Behind a robot's dark visor sits a square board with white LEDs. We need the part that turns them into one evenly glowing, open ring on the face.

Datum: the upright axis of the curved visor; the eye's centre is 106 mm to the robot's left. The visor is 3 mm thick, outside radius 260 mm. Its slot is 7 mm wide on a 43 mm circle, open toward the lower inside, with 56° between the centres of its round ends. The light must come out flush with the visor. The board's face is flat and 208 mm from the axis, and the LEDs need 6 mm before it. Round the part is a pocket 55 mm across. Only a wiping cloth touches it. 120 a year.

Separate points of light blur into a ring only in a milky body of some depth, so I print the part in opal resin. Its front follows the visor's curve and its back is flat, which resin printing gives directly. The supports stand on the back, where their marks don't show.

A closed collar lies behind the visor, 53 mm outside and 33 mm inside, with 1 mm of room in the pocket. It starts 214 mm from the axis, 6 mm clear of the board. Since the visor curves away, the collar is about 30 mm deep toward the nose and 6 mm at the outside.

From it the open ring, 6.4 mm wide, stands through the slot with 0.3 mm of play on each side and ends flush at radius 260. Beside the slot the collar keeps a land of 1.5 mm all round, which is glued to the visor.

Under equal LEDs the ring wouldn't glow evenly. From back to face the light crosses 32 mm of resin toward the nose, but 13 mm at the outside. A milky body passes light about inversely to its depth, so the nose side would get some 40% of the outside's light, and less still for what leaks out sideways. I therefore ask the board's designer to grade the LEDs by their resistors, each with a current in proportion to the depth of resin before it: the outermost start at 13/32, or 40%, of the current of those nearest the nose. The right eye's board takes the same values in mirror image. The sideways leak isn't in this sum, so the resistors are trimmed on a first ring until it looks even.

The part in build123d (millimetres):

```python
"""Left eye ring."""

from build123d import *

R = 260  # half the width, and the radius of the nose
WALL = 3
BOND = 0.1
INNER = R - WALL
HEAD_Z0 = 922
HEAD_Z1 = 1024
VISOR_Z = 966
EYE_X, EYE_D, EYE_W, EYE_GAP = 106, 43, 7, (-72, -16)  # the right eye is open between these angles; the left is its mirror image
EYE_BOARD_Y = -208


def hoop_of(outer, inner, z0, z1, half_angle=90):
    """Part of a ring about the nose axis, centred on the front."""
    with BuildPart(mode=Mode.PRIVATE) as ring:
        with BuildSketch(Plane.XZ.rotated((0, 0, -90 - half_angle))):
            Polygon((inner, z0), (outer, z0), (outer, z1), (inner, z1), align=None)
        revolve(axis=Axis.Z, revolution_arc=2 * half_angle)
    return ring.part


def eye_outline(side, play=0):
    start, end = EYE_GAP[1], EYE_GAP[0] + 360
    with BuildSketch(mode=Mode.PRIVATE) as outline:
        with BuildLine(mode=Mode.PRIVATE) as middle:
            CenterArc((side * EYE_X, VISOR_Z), EYE_D / 2, start if side < 0 else 180 - end, end - start)
        SlotArc(middle.edge(), EYE_W - play)
    return outline.sketch


side = 1

back = Plane.XZ.offset(-EYE_BOARD_Y + 6)
with BuildPart() as ring:
    with BuildSketch(back):
        with Locations((side * EYE_X, VISOR_Z)):
            Circle(EYE_D / 2 + 5)
            Circle(EYE_D / 2 - 5, mode=Mode.SUBTRACT)
    extrude(amount=60)
    add(hoop_of(INNER - BOND, R / 2, HEAD_Z0, HEAD_Z1), mode=Mode.INTERSECT)
    extrude(back * eye_outline(side, 0.6), 60, dir=(0, -1, 0))
    add(hoop_of(R, R / 2, HEAD_Z0, HEAD_Z1), mode=Mode.INTERSECT)

result = ring.part
```
